This hub hangs a robot's gripper plate from the tool flange, round an air feed-through that is sunk through the plate. Measured down from the flange face, the plate lies at 0 to 10 mm, with a 70 mm bore and six M4 threads in its underside on an 80 mm circle from 30°; the feed-through's turning core ends at 24 in a collar 47 mm wide and 2 high, with air ports at x ±5.5 and ±16.5 sealed by O-rings, a 5 mm dowel slot at y 15.75, and four M5 flange screws passing through on a 31.5 mm circle at 45°, while its outer body, 64 mm across and ending at 21.9, stands still. M5 fittings with 4 mm of thread lead the 5 bar air away below; the load is 69 N with up to 16.6 N m of tilt and 23 N m of twist, in coolant, on 3,000 arms a year.

The hub has to pass beneath the feed-through and come up round it to the plate, so it is a cup, turned from 6061-T6 bar and anodised.

Its 66 mm bore leaves 1 mm round the still body, and the step at 22.5 mm leaves 0.6 mm below it. A recess of 47.03 mm, 1.5 deep, centres the core's collar.

The floor is 5 mm thick, enough for the fittings' 4 mm of thread. Its turned face closes the O-rings directly, so air goes from core to fitting without a pipe. The flange screws clamp floor and core together, and a pressed 5 mm dowel sets the angle.

Outside, a 90 × 3 mm flange lies under the plate and a 69.94 mm spigot rises 4 mm into its bore. With 16.6 N m of tilt the most loaded M4 screw sees 2 × 16.6 / (6 × 0.040) = 138 N. The 2 mm cup wall bends at about 2 MPa.

CAD program (CadQuery, mm):

```python
"""Gripper hub."""

import cadquery as cq

LEAD_IN = 0.5
PLAY = 0.03
TIGHT = 0.011
PLATE_T = 10
TOOL_PCD = 31.5  # ISO 9409-1-31.5-4-M5
SWIVEL_HIGH = 24
COLLAR_D = 47
OUTLETS = (-16.5, -5.5, 5.5, 16.5)

HUB_D = 70
BORE = 66
FLANGE_D, FLANGE_T = 90, 3
PILOT = 4
RECESS = 1.5
FLOOR = 5

SEAT = -SWIVEL_HIGH
BOTTOM = SEAT - FLOOR
TOP = PILOT - PLATE_T
FLANGE_BOTTOM = -PLATE_T - FLANGE_T

SCREW_PCD = 80
SCREW_CLEARANCE = 4.5  # M4
TOOL_CLEARANCE = 5.5  # M5
PORT_D = 5  # M5
PIN_HOLE = 5 - 2 * TIGHT

hub_r = HUB_D / 2
flange_r = FLANGE_D / 2
pilot_r = hub_r - PLAY
bore_r = BORE / 2
collar_r = (COLLAR_D + PLAY) / 2

# The half section of the turned piece; every corner that stands out has its lead-in.
outside = [
    (0, BOTTOM),
    (hub_r - LEAD_IN, BOTTOM),
    (hub_r, BOTTOM + LEAD_IN),
    (hub_r, FLANGE_BOTTOM),
    (flange_r - LEAD_IN, FLANGE_BOTTOM),
    (flange_r, FLANGE_BOTTOM + LEAD_IN),
    (flange_r, -PLATE_T - LEAD_IN),
    (flange_r - LEAD_IN, -PLATE_T),
    (pilot_r, -PLATE_T),
    (pilot_r, TOP - LEAD_IN),
    (pilot_r - LEAD_IN, TOP),
]
inside = [
    (bore_r + LEAD_IN, TOP),
    (bore_r, TOP - LEAD_IN),
    (bore_r, SEAT + RECESS),
    (collar_r + LEAD_IN, SEAT + RECESS),
    (collar_r, SEAT + RECESS - LEAD_IN),
    (collar_r, SEAT),
    (0, SEAT),
]
hub = (
    cq.Workplane("XZ")
    .polyline(outside + inside)
    .close()
    .revolve(360, (0, 0, 0), (0, 1, 0))
)

flange_holes = (
    cq.Workplane("XY", origin=(0, 0, FLANGE_BOTTOM))
    .polarArray(SCREW_PCD / 2, 30, 360, 6)
    .circle(SCREW_CLEARANCE / 2)
    .extrude(FLANGE_T)
)

floor_plane = cq.Workplane("XY", origin=(0, 0, BOTTOM))
tool_holes = (
    floor_plane.polarArray(TOOL_PCD / 2, 45, 360, 4)
    .circle(TOOL_CLEARANCE / 2)
    .extrude(FLOOR)
)
ports = (
    floor_plane.pushPoints([(x, 0) for x in OUTLETS])
    .circle(PORT_D / 2)
    .extrude(FLOOR)
)
pin_hole = (
    floor_plane.center(0, TOOL_PCD / 2)
    .circle(PIN_HOLE / 2)
    .extrude(FLOOR)
)

result = hub.cut(flange_holes).cut(tool_holes).cut(ports).cut(pin_hole)
```
